One half of a finger's fixed gear case in a prosthetic hand, this part lies on the -y side of the parting plane y = 0; the wheel (16.5 mm across, 4.8 wide) turns on the y axis in an 8 mm bush with a 12 mm flange, and a worm (8.2 mm across, 8 long) lies along x at z = -11 between bronze guides 6.96 mm high and 7.92 wide that together span x = -8.5 to 7, their outer ends chamfered 1.1 mm above and below; a thrust pad 3.9 mm across and 1 mm thick lies in the front guide, against the case. The motor, 10 mm across with a 5.4 mm square neck, starts at x = -10 and runs back; the frame's seat is at z = -19.5 with an M2 screw at x = -22, y = -2.7 that enters 3 mm; a 2 mm link pin stands 6.5 mm from the axis at 35° above x, and the link sweeps from y = -5.6 outward. A side plate between y = -7 and -8 turns from 8° above x to 82° below and must stop a degree beyond; its notch spans 71° to 203° in its own frame, from radius 5 outward, worm thrust reaches 400 N, and 600 are needed yearly.

Worm and wheel need steady centres under 400 N, so the half is milled from 7075 from both sides; the foot's M2 hole is drilled and tapped from below, in a third clamping. The guide pockets are held to ±0.012 mm: they set the mesh and line up the two halves, and the guides need no hand fitting.

The body is 5.4 mm deep, 0.2 mm short of the link. That leaves 1.4 mm of wall behind the guides and 2.45 mm of seat for the bush. Half of the motor's square neck is cut into the parting face, so the closed case takes the motor's torque. The link pin's head is sunk 0.35 mm into the inner face, where the bush's flange laps over its edge.

On the flank a block from 80° to 120° reaches 0.8 mm into the plate's notch. The notch's ends meet it at 9° above and 83° below, a degree past the travel.

The foot's floor is 3.2 mm thick, enough for the 3 mm of screw. A 1.4 mm wall beside the motor turns the foot into a stiff channel. Three lugs and a hole under the rear guide take M1.6 threads.

The model, in CadQuery:

```python
"""Knuckle case."""

import math
import cadquery as cq

EDGE = 0.3  # lead-in of shafts, bushes and their seats
MODULE = 0.6
TEETH = 25
WORM_D = 7
WORM_L = 8
PIVOT_L = 2
THRUST_PAD_T = 1
END_FLOAT, SHOULDER_GAP = 0.02, 0.1  # each thrust pad is ground to give this float
CENTRES = (MODULE * TEETH + WORM_D) / 2
GUIDE_W = 8
GUIDE_H = 7
GUIDE_AT, THRUST_T = (WORM_L + END_FLOAT) / 2, PIVOT_L + THRUST_PAD_T - SHOULDER_GAP
MOTOR_GUIDE_T = 4.5
MOTOR_AT = 10
NECK = 5.4
WHEEL_ROOM_R, WHEEL_ROOM, WORM_ROOM, WORM_ROOM_L, CUTTER_R = 8.6, 2.95, 4.4, 4.4, 1.05
BUSH_D = 8
CASE_HALF, BARREL_END, BARREL_LOW, BARREL_R = 5.4, 8.5, -16.5, 2.5
KNUCKLE_TIERS, KNUCKLE_ROUND = ((11.3, 2), (10.2, 3.7), (9.2, CASE_HALF)), 0.8  # radius, half width
BAND = KNUCKLE_TIERS[0][1]
LUG_R, LUG_CIRCLE, LUG_ANGLES = 1.8, 11.6, (134, 60, -22)
FOOT_END, FOOT_TOP, FOOT_LOW, FOOT_SCREW, FOOT_LUG = -32, -16.3, -19.5, (-22, 2.7), (-8.3, -17.2)
FOOT_HALF, FOOT_WALL, FOOT_WALL_TOP = 6.6, 1.4, -7.5  # a wall to each side of the motor makes the foot a channel
LUG_SINK_D = 2.8
DOWEL_SINK_D = 2.8
DOWEL_D = 2
DOWEL_EDGE = 0.1
DOWEL_HEAD_T = 0.35
ANCHOR_R, ANCHOR_ANGLE, ANCHOR_SEAT = 6.5, 35, WHEEL_ROOM + DOWEL_HEAD_T  # the link's pin on the gear case; its head is sunk
BLOCK_R, BLOCK_ANGLES = (5.25, 7.6), (80, 120)  # a block on each flank of the gear case stops the side plate both ways
SHAFT_HALF = 7.95
SWING_BOSS_H = 9.4


def toward(r, angle):
    return r * math.cos(math.radians(angle)), r * math.sin(math.radians(angle))


def outline(*corners):
    """A polygon; a corner's third number is its radius."""
    points = [c[:2] for c in corners]
    flat = cq.Sketch().polygon([*points, points[0]])
    for c in corners:
        if len(c) > 2:
            corner = cq.selectors.NearestToPointSelector((c[0], c[1], 0))
            flat = flat.vertices(corner).fillet(c[2]).reset()
    return flat


def side_view(depth=0):
    """A workplane (x, z) at a depth from the split face; it extrudes outward, toward -y."""
    return cq.Workplane("XZ", origin=(0, -depth, 0))


def pocket(x0, x1, height, depth):
    """A block about the worm's axis, from the split face outward."""
    return side_view().center((x0 + x1) / 2, -CENTRES).rect(x1 - x0, height).extrude(depth)


def turned(*corners, at=(0, 0, 0)):
    """Revolves corners (radius, depth) about the line through at toward -y."""
    plane = cq.Plane(origin=at, xDir=(0, 0, -1), normal=(-1, 0, 0))
    return cq.Workplane(plane).placeSketch(outline(*corners)).revolve(360, (0, 0), (0, 1))


LUGS = [toward(LUG_CIRCLE, a) for a in LUG_ANGLES]
ANCHOR = toward(ANCHOR_R, ANCHOR_ANGLE)


def seat(at, d, depth, edge=EDGE):
    """A bore with a lead-in at its mouth."""
    return turned((0, 0), (d / 2 + edge, 0), (d / 2, edge), (d / 2, depth), (0, depth), at=at)


steps = [(0, 0), (KNUCKLE_TIERS[0][0], 0)]
for (r, h), (inner, _) in zip(KNUCKLE_TIERS, [*KNUCKLE_TIERS[1:], (0, 0)]):
    steps += [(r, h, KNUCKLE_ROUND), (inner, h)]
barrel = outline((BARREL_END, -1), (BARREL_END, BARREL_LOW, BARREL_R), (-2.5, BARREL_LOW, 2), (-5.5, FOOT_LOW, 2), (FOOT_END, FOOT_LOW, 0.5),
                 (FOOT_END, FOOT_TOP), (-MOTOR_AT, FOOT_TOP, CUTTER_R), (-MOTOR_AT, -4), (-6, -3))
wall = outline((-2.5, -CENTRES, 2), (-2.5, BARREL_LOW, 2), (-5.5, FOOT_LOW, 2), (FOOT_END, FOOT_LOW, 0.5), (FOOT_END, FOOT_TOP + 2, 1),
               (FOOT_SCREW[0] - 2, FOOT_WALL_TOP, 4), (-6, FOOT_WALL_TOP, 2))

first, last = BLOCK_ANGLES
middle = (first + last) / 2
block = (
    side_view()
    .moveTo(*toward(BLOCK_R[0], first))
    .lineTo(*toward(BLOCK_R[1], first))
    .threePointArc(toward(BLOCK_R[1], middle), toward(BLOCK_R[1], last))
    .lineTo(*toward(BLOCK_R[0], last))
    .threePointArc(toward(BLOCK_R[0], middle), toward(BLOCK_R[0], first))
    .close()
    .extrude(SHAFT_HALF - 0.15)
)

half = (
    turned(*steps)
    .union(side_view().placeSketch(barrel).extrude(CASE_HALF))
    .union(side_view(FOOT_HALF - FOOT_WALL).placeSketch(wall).extrude(FOOT_WALL))
    .union(block)
    .union(side_view().pushPoints(LUGS).circle(LUG_R).extrude(BAND))
)

# The pockets for wheel, worm, guides, motor neck and bush
half = (
    half
    .cut(side_view().circle(WHEEL_ROOM_R).extrude(WHEEL_ROOM))
    .cut(pocket(-WORM_ROOM_L, WORM_ROOM_L, 2 * WORM_ROOM, WORM_ROOM).edges("|Y").fillet(CUTTER_R))
    .cut(pocket(-GUIDE_AT - MOTOR_GUIDE_T, GUIDE_AT + SHOULDER_GAP + THRUST_T, GUIDE_H, GUIDE_W / 2).edges("|Y").fillet(CUTTER_R))
    .cut(pocket(-MOTOR_AT - 1, -GUIDE_AT, NECK, NECK / 2))
    .cut(seat((0, -WHEEL_ROOM, 0), BUSH_D, SWING_BOSS_H))
)

# Screw holes and the anchor pin's seat
half = (
    half
    .cut(side_view().pushPoints([*LUGS, FOOT_LUG]).circle(1.6 / 2).extrude(CASE_HALF))
    .cut(side_view(CASE_HALF).pushPoints([FOOT_LUG]).circle(LUG_SINK_D / 2).extrude(FOOT_HALF - CASE_HALF))
    .cut(side_view().pushPoints([ANCHOR]).circle(DOWEL_SINK_D / 2).extrude(ANCHOR_SEAT))
    .cut(seat((ANCHOR[0], -ANCHOR_SEAT, ANCHOR[1]), DOWEL_D, CASE_HALF, DOWEL_EDGE))
    .cut(cq.Workplane("XY", origin=(FOOT_SCREW[0], -FOOT_SCREW[1], FOOT_LOW)).circle(2 / 2).extrude(FOOT_TOP - FOOT_LOW))
)

result = half
```
